Please design the stator's iron for a single-phase alternator with a twelve-pole magnet rotor; we build 20,000 a year.

The rotor is 78 mm across and 21.5 mm long, and wants a radial air gap of 0.5 mm. Each pole sends 0.2 mWb into its tooth. At 7,480 rpm the field alternates at 748 Hz.

Twelve coils, each of 56 turns of 1.1 mm wire (0.95 mm² of copper), are wound in place by a needle that works from the bore. The slots get a 0.25 mm powder lining.

At each end a housing grips the core in a step 114.12 mm across and 2 mm deep. The air between the housings cools the core's back.

A plastic insulator lies on each end face. Its three pegs, 1.2 mm thick, stand 120° apart at radius 53.8 mm, each behind a tooth. Moulding shrinkage shifts them in or out by up to 0.3 mm, yet the insulator must stay centred.

At 748 Hz thick iron would heat up by eddy currents, so the core is a stack of 0.35 mm M270-35A sheets. Ring and teeth are stamped as one, which leaves no joint in the flux's path. Eight welds along the back hold the stack.

The teeth are 6 mm wide: 0.2 mWb / (6 × 21.5 mm²) = 1.55 T. The back carries half the flux. It is about 3.0 mm thick behind the middle of a slot and so works at the same density, somewhat more at the shallow grooves beside the welds. A flute behind each tooth costs little, as the flux parts there to both sides.

A slot has about 235 mm². Two coil sides put 2 × 56 × 0.95 = 106 mm² of copper in it, or 45%, which leaves the needle a lane.

The slot mouths are 3.6 mm wide. They must pass the needle, and narrower ones would also leak more flux from tooth to tooth.

The peg holes are radial slots, 1.3 × 1.8 mm. They give each peg 0.3 mm in or out, and the three together still centre the insulator.

CAD program (CadQuery, mm):

```python
"""Stator core."""

from math import atan2, cos, degrees, hypot, radians, sin, tan
import cadquery as cq

POLES = 12
POLE_PITCH = 360 / POLES
CORE_D, SHEET_SEAM = 114, 0.2
CORE_L = 21.5
SHEET_PAIRS = 30
CORE_BORE, CORE_INSIDE, SLOT_FLOOR_R = 79, 53.4, 36  # a slot's floor starts square to each tooth, and is round between them
TOOTH_W, SLOT_CORNER_R, SLOT_TOP, SLOT_MOUTH = 6, 0.8, CORE_BORE / 2 + 1.7, 3.6  # the mouth sets the leakage, and passes the winder's needle
FLUTE_R, FLUTE_DEPTH = 4.5, 1.5  # one flute behind each tooth
WELDS, WELD_ANGLE, WELD_W, WELD_GROOVE_R, WELD_GROOVE_DEPTH = 8, 7.5, 4.8, 1, 0.6
PEGS = 3
PEG_R = 53.8
PEG_D = 1.2
PEG_SLOT_W, PEG_SLOT_L = PEG_D + 0.1, PEG_D + 0.6  # radial slots in the core centre the insulator however much it has shrunk
RIM_FACE = 8.75
RIM_R = 59.25


def slot():
    """One slot, with its middle on the x axis."""
    half_pitch = radians(POLE_PITCH / 2)
    side = TOOTH_W / 2
    tip = (SLOT_TOP, SLOT_TOP * tan(half_pitch) - side / cos(half_pitch))
    corner = (
        CORE_INSIDE * cos(half_pitch) + side * sin(half_pitch),
        CORE_INSIDE * sin(half_pitch) - side * cos(half_pitch),
    )
    floor = (CORE_INSIDE / cos(half_pitch), 0)
    half = [(CORE_BORE / 2 - 1, SLOT_MOUTH / 2), (SLOT_TOP, SLOT_MOUTH / 2), tip, corner]
    points = [*half, floor, *[(x, -y) for x, y in reversed(half)]]
    body = cq.Workplane("XY").polyline(points).close().extrude(CORE_L / 2, both=True)
    for x, y in (tip, corner):
        for s in (1, -1):
            body = body.edges(cq.selectors.NearestToPointSelector((x, s * y, 0))).fillet(SLOT_CORNER_R)
    return body.edges(cq.selectors.NearestToPointSelector((*floor, 0))).fillet(SLOT_FLOOR_R)


def core_back(length, inset=0):
    body = cq.Workplane("XY").circle(CORE_D / 2 - inset).extrude(length / 2, both=True)
    flutes = (
        cq.Workplane("XY")
        .polarArray(CORE_D / 2 + FLUTE_R - FLUTE_DEPTH, 0, 360, POLES)
        .circle(FLUTE_R + inset)
        .extrude(length / 2, both=True)
    )
    body = body.cut(flutes)
    # each weld runs on a ridge between two grooves
    x = CORE_D / 2 + WELD_GROOVE_R - WELD_GROOVE_DEPTH
    for y in (-WELD_W / 2, WELD_W / 2):
        grooves = (
            cq.Workplane("XY")
            .polarArray(hypot(x, y), WELD_ANGLE + degrees(atan2(y, x)), 360, WELDS)
            .circle(WELD_GROOVE_R + inset)
            .extrude(length / 2, both=True)
        )
        body = body.cut(grooves)
    return body


# where the rolled edges of two sheets meet, drawn square
seam = (
    cq.Workplane("XY")
    .circle(RIM_R)
    .extrude(SHEET_SEAM / 2, both=True)
    .cut(core_back(SHEET_SEAM, SHEET_SEAM))
)
levels = [CORE_L * (k / SHEET_PAIRS - 0.5) for k in range(SHEET_PAIRS)]

part = core_back(CORE_L).cut(cq.Workplane("XY").circle(CORE_BORE / 2).extrude(CORE_L / 2, both=True))
first_slot = slot()
for i in range(POLES):
    part = part.cut(first_slot.rotate((0, 0, 0), (0, 0, 1), POLE_PITCH * (i + 0.5)))
part = part.cut(
    cq.Workplane("XY")
    .polarArray(PEG_R, 0, 360, PEGS)
    .slot2D(PEG_SLOT_L, PEG_SLOT_W)
    .extrude(CORE_L / 2, both=True)
)
seams = (
    cq.Workplane("XY")
    .pushPoints([(0, 0, z) for z in levels if abs(z) < RIM_FACE - SHEET_SEAM])
    .eachpoint(lambda loc: seam.val().moved(loc))
)

result = part.cut(seams)
```
